Once a turn, an inductive switch has to recognise a spindle's zero position by this part. The spindle's lower end face is a ring from 25 to 46 across, with an M5 thread 19 mm from the axis. The switch is 8 mm in diameter and looks at the spindle's axis from the side. Its tip stands 25 mm from that axis, and its centreline 9 mm beyond the end face. It detects steel within 4 mm. A cover pan lies 26.5 mm beyond the end face and must clear the screw's head, which is 5 mm high. The spindle turns at 33 rpm, and some coolant mist gets in. One is fitted to each of 30 machines a year.

The switch must see the flag and not the spindle that carries it. A round steel post, standing on the end face, does this without needing to be aligned when it is screwed on.

At 10 mm in diameter its outer side passes 24 mm from the spindle's axis, 1 mm from the switch's tip and well inside the 4 mm range. Its length is 9 + 4 = 13 mm, so it covers the whole face of the switch. The spindle's end stays 5 mm from the switch's edge. With the screw's head the flag stands out 18 mm, which leaves 8.5 to the pan.

It is turned from C45 bar, drilled 5.5 mm for the screw, parted off and faced to length. Blackening is enough against mist.

CAD program (FreeCAD, mm):

```python
"""Home flag."""

import FreeCAD as App
import Part
from FreeCAD import Vector

CLEARANCE = {3: 3.4, 4: 4.5, 5: 5.5, 6: 6.6, 8: 9, 10: 11, 12: 13.5}

FLAG_D = 10
FLAG_LENGTH = 13

flag = Part.makeCylinder(FLAG_D / 2, FLAG_LENGTH)
flag = flag.makeChamfer(0.3, [e for e in flag.Edges if isinstance(e.Curve, Part.Circle)])
flag = flag.cut(Part.makeCylinder(CLEARANCE[5] / 2, FLAG_LENGTH + 2, Vector(0, 0, -1)))

result = flag
Part.show(result)
```
